- Covers the round ankle on the outside of each boot of a toy robot, so that it looks like a joint. It doesn't move.
- Datum: the boot's ankle face, with the ankle axis square to it.
- The face is about 21 mm across. In its middle is a round pocket, 14.4 mm wide and 2.4 mm deep.
- A groove 0.9 mm wide runs across the ankle from front to back, and the look should carry on over the disc.
- It should stand out by less than 2 mm, since it is the widest point of the legs.
- A child may pull on it with 90 N. It must not come off.
- Black. 200,000 a year.

There is no motion to allow for, so the simplest fixing is glue in the pocket. A spigot of 14.32 mm centres the disc with 0.08 mm of play, and at 2.3 mm long it leaves 0.1 mm for glue underneath. The spigot's flat end alone is about 148 mm², so a 90 N pull is 0.6 MPa on the glue. The rim adds more area.

The rim is 20.5 mm across and 1.3 mm high, which covers the face without widening the legs much. Inside it the floor is sunk 1.2 mm below the boot's face and carries a shallow dome, so it reads as a bolt in a ring.

Two notches, 0.9 mm wide and 0.4 mm deep, split the ring at front and back and continue the boot's groove. They also show the assembler how to turn it.

Everything draws along the axis, so black ABS from a plain two-part injection mould will do, with no paint.

The part in build123d (millimetres):

```python
"""Ankle disc. A split ring round a sunken dome, glued into the outer ankle; z points outward."""

import math
from build123d import *

Z = Vector(0, 0, 1)
GLUE = 0.08
ANKLE_D = 20.5
ANKLE_CUP_D, ANKLE_CUP_H = 14.4, 2.4


def dome(at, way, d, rise):
    """A shallow dome on a circle of diameter d."""
    plane, r = Plane(Vector(at), z_dir=way), d / 2
    sphere = (r * r + rise * rise) / (2 * rise)
    rim, middle, top = (plane.from_local_coords((q, 0, math.sqrt(sphere ** 2 - q * q) - sphere + rise)) for q in (r, r / 2, 0))
    wire = Wire([Edge.make_line(plane.origin, rim), Edge.make_three_point_arc(rim, middle, top), Edge.make_line(top, plane.origin)])
    return Solid.revolve(Face(wire), 360, Axis(plane.origin, way))


cup, rim = (ANKLE_CUP_D - GLUE) / 2, ANKLE_D / 2
with BuildPart() as disc:
    with BuildSketch(Plane.XZ):
        Polygon((0, -ANKLE_CUP_H + 0.1), (cup - 0.3, -ANKLE_CUP_H + 0.1), (cup, -ANKLE_CUP_H + 0.5), (cup, 0), (rim, 0), (rim - 0.3, 1.3), (cup - 0.7, 1.3), (cup - 1.2, -1.2), (0, -1.2), align=None)
    revolve(axis=Axis.Z)
    add(dome((0, 0, -1.2), Z, 2 * cup - 4, 1.6))
    with Locations((0, rim - 2, 1.3), (0, 2 - rim, 1.3)):
        Box(0.9, 5.4, 0.8, mode=Mode.SUBTRACT)

result = disc.part
```
